Design the shaft of a 12 N m stepper motor, with x = 0 at the mounting face and rearward positive. Outside, it gives the machine a 14 h6 end, 37 mm long, for a 5 x 5 x 30 mm key; inside, it carries 17 mm bore bearings at x = 3.5 to 15.5 and 131 to 143, a stack from 20 to 125 of laminated cores (bore 21, each clocked by a tab 4.98 mm wide reaching in to 8.9 mm from the axis) and ring magnets whose two poles it must not bridge, and an encoder hub of 8 mm bore that stops at x = 158.7 and is held by an M3 set screw at 164.3. A belt pulls 220 N at x = -20, thrust is 60 N, the shaft passes through a 15 mm bore in the bearing retainer at x = -1 to 2 and a 13.5 mm bore in the encoder bracket at 147.5 to 151.1, the cover's inside lies at x = 169.5, and we build 20,000 a year.

Magnets sit between cores that all touch this shaft, so a magnetic steel would short them. Austenitic stainless 303 avoids that and turns well. The weakest place is the keyway: on the 11 mm circle left there, 12 N m gives 46 MPa of shear and the belt 24 MPa of bending. That makes 83 MPa combined, before notch effects, against a yield of roughly 240 MPa.

Diameters step up from both ends to a 24 mm collar, which stops the front bearing on one side and the cores on the other. The cores press on a 21.05 mm seat, nominally 0.05 mm tight, and a 5 mm slot takes their tabs. Journals are 17.01 mm for a press fit. Ground steps end in relief grooves.

The keyway is open at the tip, where an M4 thread is added. A shoulder at 158.7 sets the encoder hub, and a flat takes its set screw. Centres at both ends serve the grinding.

The part in FreeCAD (millimetres):

```python
"""Shaft. It lies along z: the brief's x is z here, from the same zero."""

import FreeCAD as App
import Part
from FreeCAD import Vector
from math import radians, tan

STACK_X, STACK_L, REAR_BELL_L = 17, 112, 19  # seams between bells, stack and cover
STACK_END = STACK_X + STACK_L
COVER_X = STACK_END + REAR_BELL_L
LEAD_IN = 0.5
PLATEAU_H = 1.5
M4_DRILL = 3.3
POINT = 118
BEARING_W = 12
JOURNAL_D = 17.01
FRONT_BEARING_X, REAR_BEARING_X = 3.5, STACK_END + 2
COLLAR_X = FRONT_BEARING_X + BEARING_W
ROTOR_X = 20
SPLINE_W = 5
SPLINE_FLOOR = 8.7
SPLINE_FLARE = 2
SHAFT_D, TIP_X, TIP_CHAMFER = 14, -37, 1
KEYWAY_END = -5.5
KEYWAY_W, KEYWAY_DEPTH, TIP_TAP, TIP_DEPTH = 4.97, 3, 12, 15  # P9 keyway and M4 in the tip
JOURNAL_X, COLLAR_D, CORE_SEAT_D, NECK_X, NECK_D = 2.5, 24, 21.05, 143.5, 12  # the cores are 0.05 tight on their seat
STUB_D, STUB_END, FLAT_X, FLAT_AT = 7.98, 167.5, 162.5, 3.5
CENTRE_D, TIP_CENTRE_D, GROOVE_W, GROOVE_DEPTH = 3, 5.5, 1.3, 0.25  # 60 deg centres and reliefs for grinding
BRACKET_X = COVER_X + PLATEAU_H
POST_H = 5.5
BOARD_T = 1.6
BOARD_X = BRACKET_X + POST_H
BOARD_TOP = BOARD_X + BOARD_T
READER = (5.1, 4, 1.6)
READER_GAP = 1.2
DISC_T = 0.6
HUB_PILOT_L = 1.3
DISC_X = BOARD_TOP + READER[2] + READER_GAP
HUB_X = DISC_X + DISC_T - HUB_PILOT_L


def slope(height, angle):
    return height * tan(radians(angle))


def lathe_section(points):
    """A half section to revolve about z, through corners (radius, z)."""
    return Part.Face(Part.makePolygon([Vector(r, 0, z) for r, z in points + points[:1]]))


def blind_hole(thread, tapped, drill, depth):
    """A tapped hole from z = 0 downward, with the drill's point."""
    point = depth + drill / 2 / tan(radians(POINT / 2))
    section = [(0, 0), (thread / 2, 0), (thread / 2, -tapped), (drill / 2, -tapped), (drill / 2, -depth), (0, -point)]
    return lathe_section(section).revolve(Vector(0, 0, 0), Vector(0, 0, 1), 360)


FRONT_STEPS = [(SHAFT_D, TIP_X, JOURNAL_X, TIP_CHAMFER, True), (JOURNAL_D, JOURNAL_X, COLLAR_X, LEAD_IN, True), (COLLAR_D, COLLAR_X, ROTOR_X, LEAD_IN, False)]
REAR_STEPS = [(STUB_D, STUB_END, HUB_X, LEAD_IN, False), (NECK_D, HUB_X, NECK_X, LEAD_IN, False),
              (JOURNAL_D, NECK_X, REAR_BEARING_X, LEAD_IN, True), (CORE_SEAT_D, REAR_BEARING_X, ROTOR_X, LEAD_IN, True)]


def stepped(steps):
    """The outline of those steps; a ground one ends in a relief groove at its shoulder."""
    points = []
    for d, start, end, edge, ground in steps:
        r, way = d / 2, 1 if end > start else -1
        groove = end - way * GROOVE_W
        points += [(r - edge, start), (r, start + way * edge)]
        points += [(r, groove), (r - GROOVE_DEPTH, groove), (r - GROOVE_DEPTH, end)] if ground else [(r, end)]
    return points


def flank(distance, corners):
    """Points (z, y) on the plane x = -distance."""
    return [Vector(-distance, y, z) for z, y in corners]


tip = [(0, TIP_X + slope(TIP_CENTRE_D / 2, 60)), (TIP_CENTRE_D / 2, TIP_X)]
stub = [(CENTRE_D / 2, STUB_END), (0, STUB_END - slope(CENTRE_D / 2, 60))]
section = lathe_section([*tip, *stepped(FRONT_STEPS), *stepped(REAR_STEPS)[::-1], *stub])
shaft = section.revolve(Vector(0, 0, 0), Vector(0, 0, 1), 360)

tip_hole = blind_hole(4, TIP_TAP, M4_DRILL, TIP_DEPTH)
tip_hole.Placement = App.Placement(Vector(0, 0, TIP_X), App.Rotation(Vector(1, 0, 0), 180))
shaft = shaft.cut(tip_hole)

outward = Vector(-COLLAR_D, 0, 0)

# keyway, open at the tip and round at its end
round_x = KEYWAY_END - KEYWAY_W / 2
a, b, c, d, e = flank(SHAFT_D / 2 - KEYWAY_DEPTH, [
    (TIP_X, -KEYWAY_W / 2), (round_x, -KEYWAY_W / 2), (KEYWAY_END, 0), (round_x, KEYWAY_W / 2), (TIP_X, KEYWAY_W / 2)])
keyway = Part.Wire([
    Part.LineSegment(a, b).toShape(),
    Part.Arc(b, c, d).toShape(),
    Part.LineSegment(d, e).toShape(),
    Part.LineSegment(e, a).toShape(),
])
shaft = shaft.cut(Part.Face(keyway).extrude(outward))

# spline groove, flared at the rear
throat, mouth = (REAR_BEARING_X - SPLINE_FLARE, SPLINE_W / 2), (REAR_BEARING_X, SPLINE_W / 2 + LEAD_IN)
corners = flank(SPLINE_FLOOR, [
    (COLLAR_X, -SPLINE_W / 2), (throat[0], -throat[1]), (mouth[0], -mouth[1]),
    mouth, throat, (COLLAR_X, SPLINE_W / 2)])
spline = Part.Face(Part.makePolygon(corners + corners[:1]))
shaft = shaft.cut(spline.extrude(outward))

# flat on the stub
flat = Part.makeBox(COLLAR_D, STUB_D, STUB_END - FLAT_X, Vector(-FLAT_AT - COLLAR_D, -STUB_D / 2, FLAT_X))
shaft = shaft.cut(flat)

result = shaft
Part.show(result)
```
